This part carries the turning gear of a snow blower's chute and a forward-looking radar; all places are from the chute's axis. It rests on a sheet flange 54 to 80 mm behind, with M5 threads at (±100, 69 behind), and on two tapped M5 posts at (±46, 80 ahead), whose screws each hold a ring guide as well; a fixed 106 mm pipe passes through it, an 80-tooth ring of module 2 turns above it, and a gearmotor with a 14 mm spigot and a 20-tooth pinion hangs below, straight behind the axis; its four M4 threads are 14 mm ahead of and behind the spigot's centre, 10 mm to its right and 30 mm to its left. It also holds two more ring guides at (±80, 46 behind), a reed switch with M3 holes 14 mm apart at 79 mm to the left, and a 60 × 44 mm radar 120 mm ahead with two M4 holes 46 mm apart, 16 mm below the top of the sheet flange; tooth force peaks at 125 N, it is damp, and 100 are needed a year.

Gear mesh is what matters most: ring and pinion need a centre distance of 2 × (80 + 20) / 2 = 100 mm. If one laser cut makes both holes, nobody has to set it. So everything sits on a single plate of 3 mm aluminium, which needs no paint in the damp.

The pipe gets a 106.6 mm hole and the motor's spigot a 14.3 mm one. The plate is widest, 224 mm, over the rear flange, and narrows forward to the two posts, so it is held both ahead of the ring and behind it.

At the front a flange 64 mm wide is bent down 28 mm. It gives the radar an upright face square to the direction of travel, with a 4 mm bend radius.

Clinch nuts serve the rear guides, the switch and the radar, because 3 mm holds few threads. The front guides' screws pass through 6 mm holes into the posts.

CAD program (build123d, mm):

```python
"""Chute plate. Carries the chute drive, and on its front flange the radar that looks far ahead.

The origin lies on the ground under the middle of the machine's nose; ahead is -y and left is +x. The chute's axis
stands at x = 0, y = 245, and the plate's underside lies at z = 373.
"""

from math import cos, radians, sin, tan
from build123d import *

LEFT, RIGHT = SIDES = (1, -1)
UP, DOWN, AHEAD, ASTERN = (0, 0, 1), (0, 0, -1), (0, -1, 0), (0, 1, 0)
THICK = 3
CLEAR = {3: 3.4, 4: 4.5, 5: 5.5, 6: 6.6, 8: 9}  # ISO 273 clearance holes
CLINCH = {3: (4.2, 6.3, 1.5), 4: (5.4, 7.9, 2), 5: (6.4, 8.7, 2), 6: (8.7, 11, 4)}  # hole, body, height
BULKHEAD_Z = 373
CHUTE_Y = 245
MODULE = 2
RING_TEETH = 80
PINION_TEETH = 20
SPIGOT_D = 106
RETAINER_AT = 92
MAGNET_AT = 72
PINION_Y = CHUTE_Y + MODULE * (RING_TEETH + PINION_TEETH) / 2
RADAR, RADAR_AT, RADAR_HOLES = (60, 44, 16), (0, 125, 372), [(-23, -15), (23, -15)]


def seat(point, normal=UP):
    """The face on which a screw's head, a nut or a unit bears."""
    return Plane(origin=point, z_dir=normal)


def polar(r, angle):
    return r * cos(radians(angle)), r * sin(radians(angle))


def spots(plane, points):
    return [Plane(plane.from_local_coords(p), plane.x_dir, plane.z_dir) for p in points]


def sunk(seats, depth):
    return [s.offset(-depth) for s in seats]


def flipped(seats, side):
    """Seats of the left side, taken to either side."""
    return [seat((side * s.origin.X, s.origin.Y, s.origin.Z), (side * s.z_dir.X, s.z_dir.Y, s.z_dir.Z)) for s in seats]


def both(seats):
    return flipped(seats, LEFT) + flipped(seats, RIGHT)


CHUTE_PLATE_SCREWS = both([seat((100, 314, BULKHEAD_Z + THICK))])
REAR_RETAINERS, FRONT_RETAINERS = (
    both(spots(seat((0, CHUTE_Y, BULKHEAD_Z + THICK)), [polar(RETAINER_AT, angle)])) for angle in (30, -60)
)
CHUTE_MOTOR_HOLES = [(x, y) for x in (-10, 30) for y in (-14, 14)]
CHUTE_MOTOR_SCREWS = spots(seat((0, PINION_Y, BULKHEAD_Z + THICK)), CHUTE_MOTOR_HOLES)
HOME_AT, HOME_HOLES = Plane((MAGNET_AT + 3.5, CHUTE_Y, BULKHEAD_Z), ASTERN, DOWN), [(-7, 3.5), (7, 3.5)]
HOME_SCREWS = spots(HOME_AT.offset(THICK), HOME_HOLES)
FAR_RADAR = Plane(RADAR_AT, (1, 0, 0), AHEAD)
RADAR_SCREWS = spots(FAR_RADAR.offset(RADAR[2]), RADAR_HOLES)


def outline(plane, points):
    """A closed sketch through (u, v) or (u, v, corner radius)."""
    with BuildSketch(plane) as sketch:
        Polygon(*[p[:2] for p in points], align=None)
        for u, v, radius in (p for p in points if len(p) == 3):
            fillet(sketch.vertices().sort_by_distance((u, v, 0))[0], radius)
    return sketch.sketch


def oblong(u0, u1, v0, v1, *radius):
    return [(u0, v0, *radius), (u1, v0, *radius), (u1, v1, *radius), (u0, v1, *radius)]


def symmetric(half):
    return half + [(-p[0], *p[1:]) for p in reversed(half)]


def pad(plane, points, depth, mode=Mode.ADD):
    extrude(outline(plane, points), amount=depth, dir=plane.z_dir, mode=mode)


def holes(seats, d, depth):
    with Locations(*seats):
        Cylinder(d / 2, depth, align=(Align.CENTER, Align.CENTER, Align.MAX), mode=Mode.SUBTRACT)


def fold(t, outward, *faces, radius=None, rolled=None):
    """Sheet metal of thickness t, drawn by the sharp corners of one of its sides.

    The first face is the base, and the drawn side looks toward outward. Each further face begins with the two
    corners on which it hangs from an earlier one. Bends get the inside radius (t if none is given; rolled gives
    another one for a face), and flanges that meet at a corner get an open seam.
    """
    sides = lambda face: list(zip(face, face[1:] + face[:1]))
    normal = lambda face: sum((a.cross(b) for a, b in sides(face)), Vector()).normalized()
    lies_on = lambda p, a, b: (p - a).length + (b - p).length - (b - a).length < 1e-6
    faces = [[Vector(p) for p in face] for face in faces]
    if normal(faces[0]).dot(Vector(outward)) < 0:
        faces[0].reverse()

    setback, bends = {}, []
    for child, face in list(enumerate(faces))[1:]:
        parent, edge, way = next(
            (i, k, (b - a).normalized()) for i in range(child) for k, (a, b) in enumerate(sides(faces[i]))
            if lies_on(face[0], a, b) and lies_on(face[1], a, b)
        )
        if (face[1] - face[0]).dot(way) > 0:
            face[:] = [face[1], face[0], *face[:1:-1]]
        angle = normal(faces[parent]).get_angle(normal(face))
        convex = normal(faces[parent]).cross(normal(face)).dot(way) > 0
        r = (rolled or {}).get(child, radius or t) + (t if convex else 0)
        setback[parent, edge] = setback[child, 0] = r * tan(radians(angle / 2))
        bends.append((parent, edge, child, way, angle, r if convex else -r))
    for i, face in enumerate(faces):
        for k, (a, b) in enumerate(sides(face)):
            for other in (f for f in faces if f is not face and a in f and b in f):
                setback.setdefault((i, k), t * tan(radians(normal(face).get_angle(normal(other)) / 2)) + 0.2)

    flats = []
    for i, face in enumerate(faces):
        n, flat = normal(face), []
        for k, corner in enumerate(face):
            before, after = (corner - face[k - 1]).normalized(), (face[(k + 1) % len(face)] - corner).normalized()
            shift = after * setback.get((i, (k - 1) % len(face)), 0) - before * setback.get((i, k), 0)
            flat.append(corner + shift / before.cross(after).dot(n))
        plane = Plane(origin=flat[0], z_dir=n)
        pad(plane, [tuple(plane.to_local_coords(p))[:2] for p in flat], -t)
        flats.append(flat)
    for parent, edge, child, way, angle, r in bends:
        (a, b), n = sides(flats[parent])[edge], normal(faces[parent])
        start = max(0, (flats[child][1] - a).dot(way))
        end = min((b - a).length, (flats[child][0] - a).dot(way))
        section = outline(Plane(a, way, way.cross(n)), oblong(start, end, -t, 0))
        revolve(section, Axis(a - n * r, way if r > 0 else -way), angle)


def flange(a, b, reach, inset=0):
    """A rectangular face on the edge from a to b, which stops short of both ends by inset."""
    a, b, reach = Vector(a), Vector(b), Vector(reach)
    step = (b - a).normalized() * inset
    return [a + step, b - step, b - step + reach, a + step + reach]


x, y, top = RADAR[0] / 2 + 2, RADAR_AT[1], BULKHEAD_Z + THICK
with BuildPart() as part:
    fold(THICK, UP, [(*p, top) for p in symmetric([(x, y), (x, y + 18), (64, y + 30), (90, y + 90), (112, 296), (112, 340), (48, 374)])],
         flange((-x, y, top), (x, y, top), (0, 0, -28)), radius=4)
    holes(sunk(RADAR_SCREWS, RADAR[2]), CLINCH[4][0], THICK)
    holes([seat((0, CHUTE_Y, BULKHEAD_Z + THICK))], SPIGOT_D + 0.6, THICK)
    holes([seat((0, PINION_Y, BULKHEAD_Z + THICK))], 14.3, THICK)
    holes(CHUTE_PLATE_SCREWS, 6, THICK)
    holes(REAR_RETAINERS, CLINCH[5][0], THICK)
    holes(FRONT_RETAINERS, 6, THICK)
    holes(CHUTE_MOTOR_SCREWS, CLEAR[4], THICK)
    holes(sunk(HOME_SCREWS, THICK), CLINCH[3][0], THICK)

result = part.part
```
